Partway up the inner mast stage, a tall hydraulic ram needs steadying, and the two rails need holding at their distance. The rails' rear flanges lie in one plane and span x = 184 to 224 on each side of the centreline. A collar on the ram, 20 mm thick, ends flush with that plane. It has two M10 threads at x = ±38, halfway up its edge, 710 mm above the mast's foot plate.

The lifting chains pull off the ram's axis, which puts about 0.8 kN on this joint, square to the plane. Other chains run past at x = ±165 and leave 11 mm behind the flanges. The ram is bolted in after the mast has been welded, so expect a millimetre of scatter. Yearly need: 200.

A flat strip across both flanges does both jobs. The passing chains leave 11 mm, so I take 8 mm plate and keep 3 mm clear. The strip is 436 mm long, 6 mm short of each rail's outer face to leave room for a fillet weld.

The ram's pull bends it flat. Each screw brings 0.4 kN, 146 mm from the flange's edge: 58 N·m. With a height of 60 mm, less the hole, that is about 114 MPa in S355, before counting the stiffness of the welded ends.

The two holes are 12 mm for M10 screws, which takes up the scatter between welded mast and ram. It is laser-cut complete, holes included, with 3 mm corners, and is coated with the mast.

The part in CadQuery (millimetres):

```python
"""Inner tie, lying flat. Its y is the height above the floor with the mast down; the top of the foot plate is at y = 210."""

import cadquery as cq

STAGE_STEP = 44
OUTER_X = 312  # outside of the web
INNER_X = OUTER_X - STAGE_STEP * 2
INNER_TIE_T = 8
INNER_TIE_Z = 890
COLLAR_Z = 910
COLLAR_PLATE_T = 20
SIDES = (-1, 1)


def pair(*spots):
    """Spots left and right of the middle."""
    return [(s * p[0], *p[1:]) for p in spots for s in SIDES]


COLLAR_SCREWS = pair((38, COLLAR_Z + COLLAR_PLATE_T / 2))

plate = (
    cq.Workplane("XY", origin=(0, INNER_TIE_Z, 0))
    .box(2 * (INNER_X - 6), 60, INNER_TIE_T, centered=(True, False, False))
    .edges("|Z")
    .fillet(3)
    .faces(">Z")
    .workplane(origin=(0, 0, 0))
    .pushPoints(COLLAR_SCREWS)
    .hole(12)
)

result = plate
```
